- Holds one end of a finned evaporator in its pocket behind a freezer's cold room; one at each end, 4,000 a year.
- Datum, mm: f forward from the pocket's rear wall, z from the coil's mid-height.
- Twelve copper tubes pass through: f 23 and 55, each at z ±16, ±48 and ±80. They are slid in, then expanded to 8 mm.
- Fins of aluminium 3003-H14 fill f 4 to 74, z −103 to 96. The bracket stands just outside the end fin.
- A 6 mm temperature probe enters at the right-hand end only: f 39, z 64.
- Screw anchors (3.5 mm) in the rear wall: 13 beyond the end fin, z ±32.
- Sideways, 40 are free beyond the fins.
- Load: about 10 N each, with frost.
- Wet, with cycles from −42 °C to above freezing.

With only 10 N to carry, the bracket is light: 1 mm aluminium, bent once into an L. It is the same alloy as the fins, so the two don't corrode each other in the meltwater. The copper tubes can attack both where they touch, but clean meltwater conducts poorly, and copper tubes in aluminium fins are common in such coils.

The long leg is 74 mm deep and 176 mm high and covers most of the fin pack's end. Its twelve holes are 7.95 mm, so each tube grips as it is expanded to 8 mm. At top and bottom 4 mm of metal remains beyond the last hole.

The short leg, 20 mm wide, lies on the rear wall and turns away from the fins, where a screwdriver can reach its two 4 mm holes.

The tube and screw holes are symmetrical about mid-height, so the same part turned over fits the other end. Only the 6.5 mm probe hole isn't; at the left end it stays empty.

The model, in build123d:

```python
"""Coil bracket, drawn for the right-hand end.

x runs outward from its face at the fins, y = 412 - f, and z = 0 is the coil's mid-height.
COIL_Z, TUBE_ZS, COIL_MID and COIL_PROBE give heights above the ground.
"""

from math import radians, tan
from build123d import *

SKIN = 0.6
SKIN_R = 1.2
POCKET_Y = 412
COIL_YS = (357, 389)
COIL_Z = 359
COIL_PITCH = 32
FIN_Y = (338, 408)
TUBE_ZS = [COIL_Z + k * COIL_PITCH for k in range(7)]
COIL_MID = COIL_Z + 2.5 * COIL_PITCH
TUBE_SEAT = 7.95
COIL_PROBE = Vector(80, sum(COIL_YS) / 2, COIL_MID + 2 * COIL_PITCH)
X = Vector(1, 0, 0)
Y = Vector(0, 1, 0)
CUT = Mode.SUBTRACT


def span(half, middle=0):
    return middle - half, middle + half


def facing(at, way):
    """A place whose z axis points the given way."""
    return Plane(at, x_dir=Y if abs(way.X) > 0.5 else X, z_dir=way).location


def rods(places, way, d, length, taper=0, mode=Mode.ADD):
    seat = (Align.CENTER, Align.CENTER, Align.MIN)
    with Locations([facing(at, way) for at in places]):
        if taper:
            Cone(d / 2, d / 2 - length * tan(radians(taper)), length, align=seat, mode=mode)
        else:
            Cylinder(d / 2, length, align=seat, mode=mode)


def holes(places, way, d, length, taper=0):
    rods(places, way, d, length, taper, CUT)


def bent_line(p, radii):
    """Straights through the corners, with a quarter circle in each."""
    here = p[0]
    for a, b, c, r in zip(p, p[1:], p[2:], radii):
        come, go = (b - a).normalized(), (c - b).normalized()
        if (b - come * r - here).length > 0.01:
            Line(here, b - come * r)
        here = b + go * r
        TangentArc(b - come * r, here, tangent=come)
    Line(here, p[-1])


def fold(plane, corners, limits, t=SKIN, r=SKIN_R):
    """A folded section; the metal lies left of the line through the corners."""
    p = [Vector(c) for c in corners]
    radii = [r + t * ((b - a).cross(c - b).Z > 0) for a, b, c in zip(p, p[1:], p[2:])]
    with BuildSketch(plane.offset(limits[0])) as section:
        with BuildLine():
            bent_line(p, radii)
            offset(amount=t, side=Side.LEFT)
        make_face()
    extrude(section.sketch, limits[1] - limits[0], dir=plane.z_dir)


COIL_SEATS = [((y, z), TUBE_SEAT) for y in COIL_YS for z in TUBE_ZS[:6]]

with BuildPart() as bracket:
    fold(Plane.XY, [(20, POCKET_Y), (0, POCKET_Y), (0, FIN_Y[0])], span(88), 1, 1)
    for (y, z), d in [*COIL_SEATS, ((COIL_PROBE.Y, COIL_PROBE.Z), 6.5)]:
        holes([(0, y, z - COIL_MID)], X, d, 1)
    holes([(12, POCKET_Y, z) for z in span(COIL_PITCH)], -Y, 4, 1)

result = bracket.part
```
